A glue robot carries two syringes on one horizontal bar, and each needs a base that can be pushed along it and clamped. Take the syringe's axis as datum, and the middle of the bar's slot as datum height; the bar's front face is 71 mm behind it, and the bar reaches from 17 mm below the datum height to 13 mm above. Screws come through the bar's slot from behind, M4, 16 mm either side of the axis. The syringe rides on a slide with a tongue 14 mm wide, reaching 39 mm behind the axis and 8 mm above the datum height; its plate's back is at 21 mm. The slide must move 3 mm up and down by a 3 mm knurled screw, 32 mm behind the axis and held from below by a lock nut 4 mm high, run without shake and lock by hand. Two M3 shoulder screws retain it, 12 mm either side and 22 mm down. Each syringe may bring 25 N. That makes 600 bases a year.

Two things have to stay upright: the base on the bar, and the slide in the base. For the first, the rear flange is 42 mm wide and has a 2 mm step above and below that straddles the bar with 0.1 mm of room at each edge. Two M4 threads, 11 mm deep, take the screws from the slot. 25 N at 71 mm is 1.8 N m; levering on the bar's lower edge, that pulls a middle screw with about 105 N.

For the slide, a groove 14.1 mm wide and 18.5 mm deep guides the tongue. An M3 thread in one side takes a screw that removes the last play, and an M4 thread through both sides takes a thumb screw from either hand. The groove ends under a 5 mm roof, with a 3.2 mm hole for the height screw.

I mill it from 6061-T6 bar in two set-ups, drill the roof and tap the sides in a jig, and anodise it blue.

The part in build123d (millimetres):

```python
"""Holder base. Straddles the crossbar, and guides the slide in an upright groove. The origin is on the syringe's axis.

The outer of its two screws clamps it; the inner is a guide that keeps it from cocking when it is pushed along."""

import math
from build123d import *

PITCH = {3: 0.5, 4: 0.7, 5: 0.8, 6: 1.0}
BAR_EDGES = (-17, 13)
REACH = 71  # from the crossbar's face to the needles
HOLDER_W, HOLDER_FLANGE, HOLDER_TOP, HOLDER_LOW, HOLDER_SCREW_X = 34, 42, 21, -36, 16
SPINE = (16.1, 21)  # the slide's plate, behind the barrel's axis
TONGUE_W = 14
TONGUE_BACK = 39
ROOF = 16
ADJUSTER_Y, THUMB_AT, GIB_AT, SLIDE_SCREWS = 32, (33, -13), (35.5, 1), [(-12, -22), (12, -22)]
BASE_DOWN = (Align.CENTER, Align.CENTER, Align.MAX)


def on(face, level, spots):
    """Places on a flat face that looks toward +X, -Y and so on; spots give the other two coordinates."""
    k = "XYZ".index(face[1])
    out = tuple(int(face[0] + "1") * (i == k) for i in range(3))
    return [Plane((*p[:k], level, *p[k:]), x_dir=(0, 1, 0) if k == 0 else (1, 0, 0), z_dir=out).location for p in spots]


def block(xs, ys, zs, mode=Mode.ADD):
    with Locations((sum(xs) / 2, sum(ys) / 2, sum(zs) / 2)):
        Box(abs(xs[1] - xs[0]), abs(ys[1] - ys[0]), abs(zs[1] - zs[0]), mode=mode)


def span(width):
    return (-width / 2, width / 2)


def outline(points, mode=Mode.ADD):
    area = sum(a[0] * b[1] - b[0] * a[1] for a, b in zip(points, points[1:] + points[:1]))
    Polygon(*(points if area > 0 else points[::-1]), align=None, mode=mode)


def turned(points, mode=Mode.ADD):
    """A profile of (radius, z), revolved about z."""
    with BuildSketch(Plane.XZ) as profile:
        outline(points)
    revolve(profile.sketch.faces(), Axis.Z, mode=mode)


def pad(plane, spots, size, radius, height, mode=Mode.ADD):
    """Rounded rectangles raised from a plane, or sunk into it."""
    with BuildSketch(plane) as shape:
        with Locations(*spots):
            if radius >= min(size) / 2:
                SlotOverall(max(size), min(size), rotation=0 if size[0] > size[1] else 90)
            else:
                RectangleRounded(*size, radius)
    extrude(shape.sketch, amount=height, dir=plane.z_dir, mode=mode)


def pocket(plane, spots, size, radius, depth):
    pad(plane, spots, size, radius, -depth, Mode.SUBTRACT)


def drilled(places, d, depth):
    with Locations(*places):
        Cylinder(d / 2, depth, align=BASE_DOWN, mode=Mode.SUBTRACT)


def tapped_through(places, m, depth):
    drilled(places, m, depth)


def tapped(places, m, depth):
    """A blind thread, drilled three pitches deeper."""
    core, end = (m - PITCH[m]) / 2, depth + 3 * PITCH[m]
    with BuildPart(mode=Mode.PRIVATE) as hole:
        turned([(0, 0), (m / 2, 0), (m / 2, -depth), (core, -depth), (core, -end), (0, -end - core * math.tan(math.radians(31)))])
    with Locations(*places):
        add(hole.part, mode=Mode.SUBTRACT)


with BuildPart() as p:
    block(span(HOLDER_FLANGE), (REACH - 16, REACH + 2), (-HOLDER_TOP, HOLDER_TOP))
    block(span(HOLDER_W), (SPINE[1], REACH - 16), (HOLDER_LOW, HOLDER_TOP))
    block(span(HOLDER_FLANGE), (REACH, REACH + 2), (BAR_EDGES[0] - 0.1, BAR_EDGES[1] + 0.1), Mode.SUBTRACT)
    pocket(Plane.XZ.offset(-SPINE[1]), [(0, ROOF - 30)], (TONGUE_W + 0.1, 60), 3.5, TONGUE_BACK + 0.5 - SPINE[1])
    tapped(on("+Y", REACH, [(-HOLDER_SCREW_X, 0), (HOLDER_SCREW_X, 0)]), 4, 11)
    tapped(on("-Y", SPINE[1], SLIDE_SCREWS), 3, 7)
    drilled(on("+Z", HOLDER_TOP, [(0, ADJUSTER_Y)]), 3.2, HOLDER_TOP - ROOF)
    tapped_through(on("+X", HOLDER_W / 2, [THUMB_AT]), 4, HOLDER_W)
    tapped_through(on("+X", HOLDER_W / 2, [GIB_AT]), 3, HOLDER_W / 2)

result = p.part
```
